- Trolley wheel that both carries and steers, running on a steel angle with its 90-degree crest up. Datum: the crest.
- The angle stands on a flat strip 23.3 below the crest; the trolley's base plate is 69.7 above it. Keep 5 clear of both.
- Two 6000 bearings (10 × 26 × 8) sit on an M10 bolt, between supports 40 apart. Loose spacers fill what the wheel leaves, at least 4 a side.
- Load up to 2.1 kN, at walking pace or slower.
- No greasing in service; powder dust.
- 400 a year.

At 400 a year this is a lathe part: C45 bar, 70 in diameter and 30 wide, blackened.

The 90-degree vee would meet in a point at a diameter of 50. I cut a groove 3 wide there, so the wheel sits on its flanks and never on the angle's crest. The axle then lies 25 above the crest. The rim ends 10 below the crest, 13.3 above the strip, and its top passes 9.7 under the base plate.

Each side has a bearing seat 8 deep, bored to 25.99 for a light press fit. The 22 mm bore between them leaves a 2 mm shoulder for the outer rings and stays clear of the inner ones. Each bearing takes 1,050 N, against a static rating of 1.96 kN. The width leaves 5 mm a side for spacers.

The part in CadQuery (millimetres):

```python
"""Wheel, about its own centre, with the axle along z. In use the axle lies level, 25 above the angle's crest."""

import cadquery as cq

LEAD_IN = 0.5
B6000 = (10, 26, 8, 15.1)
WHEEL_D, WHEEL_W, WHEEL_ROOT, WHEEL_RELIEF, WHEEL_BORE, WHEEL_EDGE = 70, 30, 50, 3, 22, 1
WHEEL_SEAT = B6000[1] - 0.01  # M7, for bearing 6000


def turned(*profile):
    """Revolves a profile of (radius, z) about z."""
    return cq.Workplane("XZ").polyline(profile).close().revolve(360, (0, 0), (0, 1))


rim, half, root, relief, seat = WHEEL_D / 2, WHEEL_W / 2, WHEEL_ROOT / 2, WHEEL_RELIEF / 2, WHEEL_SEAT / 2
side = [(WHEEL_BORE / 2, half - B6000[2]), (seat, half - B6000[2]), (seat, half - LEAD_IN), (seat + LEAD_IN, half), (rim - WHEEL_EDGE, half), (rim, half - WHEEL_EDGE),
        (rim, rim - root), (root + relief, relief), (root - 1, relief)]
wheel = turned(*side, *((r, -z) for r, z in side[::-1]))

result = wheel
```
